At the left end of a screed's levelling head, a hydraulic motor drives an auger through a duplex chain. One plate holds motor, auger bearing and chain case.

Datum: auger axis; y toward the finished floor, z up, in mm.

- Bearing: two M14 bolts at y = ±72; a 40 mm shaft passes through.
- Motor: centre y = −67, z = 218; pilot 82.55; two M12 bolts 106.4 apart along y. Its place must allow for 1.5 % wear of a 762 mm chain.
- Chain: runs 39 mm outside the plate; pull up to 4 kN.
- Chain case: M6 posts at (−124, 267), (−124, 160), (−124, 35), (−108, −52), (50, −52), (84, 35), (84, 157), (8, 227); an 8 mm gasket runs round the edge outside them.
- Head beam: a channel of 4 mm plate, open below; ends against the plate from y = −102 to 108 and from z = 90 to 150.
- The auger cuts at z = −85; the plate must stay above that.
- Wet concrete; 200 a year.

Motor and bearing pull toward each other with 4 kN, so putting both on one plate keeps that force out of the beam. The chain runs 43 mm from the plate's middle, which bends it with 172 N·m. The weakest section runs through the motor's openings and one post's hole, where 56 mm of the 172 mm width is left; at 8 mm thick that is 597 mm³ and 288 MPa, without counting the motor's own flange. S355 takes that and welds to the beam.

All openings are laser-cut in one setting, so the shaft centres are true. The motor's pilot and bolt holes are upright slots with 8 mm of travel: 1 mm down for fitting the chain and 7 mm up for its wear. The chain leans 17° from upright, so 7 mm moves the centres apart by 6.7 mm and takes up 13 mm of chain, against 11 mm asked for. The pilot slot is 83 mm wide and guides the motor as it slides.

The outline follows the posts, with a margin for the gasket. Its lower edge is at z = −70, 15 mm above the auger's cut, and the lower corners are cut back.

A straight front edge at y = 100, where the gasket ends, would stop 4 mm short of the beam's front wall and leave it nothing to weld to. From z = 90 to 150 the plate therefore steps out to y = 108, flush with the wall's outside; the gasket keeps to its straight line behind the step. The bolt head of the post at (84, 157) sits about 1 mm above the beam's top, so for 20 mm there the beam is welded from below only.

The model, in build123d:

```python
"""Case plate, in the machine's coordinates: the auger's axis lies at y = 1992, z = 385, and the beam ends at x = -1220; the chain runs on the -x side."""

from build123d import *

SAE_PILOT = 82.55
SAE_BOLTS = 106.4
SAE_HOLES = [(-SAE_BOLTS / 2, 0), (SAE_BOLTS / 2, 0)]
UCFL_HOLES = [(-72, 0), (72, 0)]
UCFL_BOLT = 14
HEAD_X = -1220
HEAD_FRONT = 2100
HEAD_TOP = 535
HEAD_H = 60
AUGER_Y = 1992
AUGER_Z = 385
CASE_T = 8
CASE_LINE = [(1852, 668), (1852, 365), (1872, 315), (2050, 315), (2092, 375), (2092, 550), (1962, 668)]
CASE_POSTS = [(1868, 652), (1868, 545), (1868, 420), (1884, 333), (2042, 333), (2076, 420), (2076, 542), (2000, 612)]
AUGER_MOTOR_AT = (1925, 603)
MOTOR_SET = (-1, 7)
CLEAR = {4: 4.5, 5: 5.5, 6: 6.6, 8: 9, 10: 11, 12: 13.5, 14: 15.5, 16: 17.5}  # clearance holes, ISO 273
CUT = Mode.SUBTRACT


def side(x):
    """Sketches in y, z; extrusions go to +x."""
    return Plane.YZ.offset(x)


def moved(spots, u=0, v=0):
    return [(a + u, b + v) for a, b in spots]


def outline(points, plane=Plane.XY):
    """A polygon; a third number rounds that corner."""
    with BuildSketch() as s:
        Polygon(*[p[:2] for p in points], align=None)
        for p in points:
            if len(p) > 2:
                fillet(s.vertices().sort_by_distance((*p[:2], 0))[0], p[2])
    return plane * s.sketch


def circles(d, spots=((0, 0),), plane=Plane.XY):
    return Sketch([plane * Pos(*p) * Face(Wire.make_circle(d / 2)) for p in spots])


def slot(length, width, at=(0, 0), plane=Plane.XY, turn=0):
    with BuildSketch() as s:
        SlotOverall(length, width, rotation=turn)
    return plane * Pos(*at) * s.sketch


face = side(HEAD_X)
with BuildPart() as p:
    extrude(outline([(*c, 4) for c in CASE_LINE], face), amount=-CASE_T)
    extrude(outline([(AUGER_Y, HEAD_TOP - HEAD_H), (HEAD_FRONT, HEAD_TOP - HEAD_H), (HEAD_FRONT, HEAD_TOP), (AUGER_Y, HEAD_TOP)], face), amount=-CASE_T)  # steps out past the gasket, to weld to the beam's front wall
    for d, (y, z) in ((SAE_PILOT + 0.45, AUGER_MOTOR_AT), *[(CLEAR[12], c) for c in moved(SAE_HOLES, *AUGER_MOTOR_AT)]):
        extrude(slot(d + MOTOR_SET[1] - MOTOR_SET[0], d, (y, z + sum(MOTOR_SET) / 2), face, 90), amount=-CASE_T, mode=CUT)  # the motor slides to set the chain's slack
    extrude(circles(56, [(AUGER_Y, AUGER_Z)], face), amount=-CASE_T, mode=CUT)
    extrude(circles(CLEAR[UCFL_BOLT], moved(UCFL_HOLES, AUGER_Y, AUGER_Z), face), amount=-CASE_T, mode=CUT)
    extrude(circles(CLEAR[6], CASE_POSTS, face), amount=-CASE_T, mode=CUT)

result = p.part
```
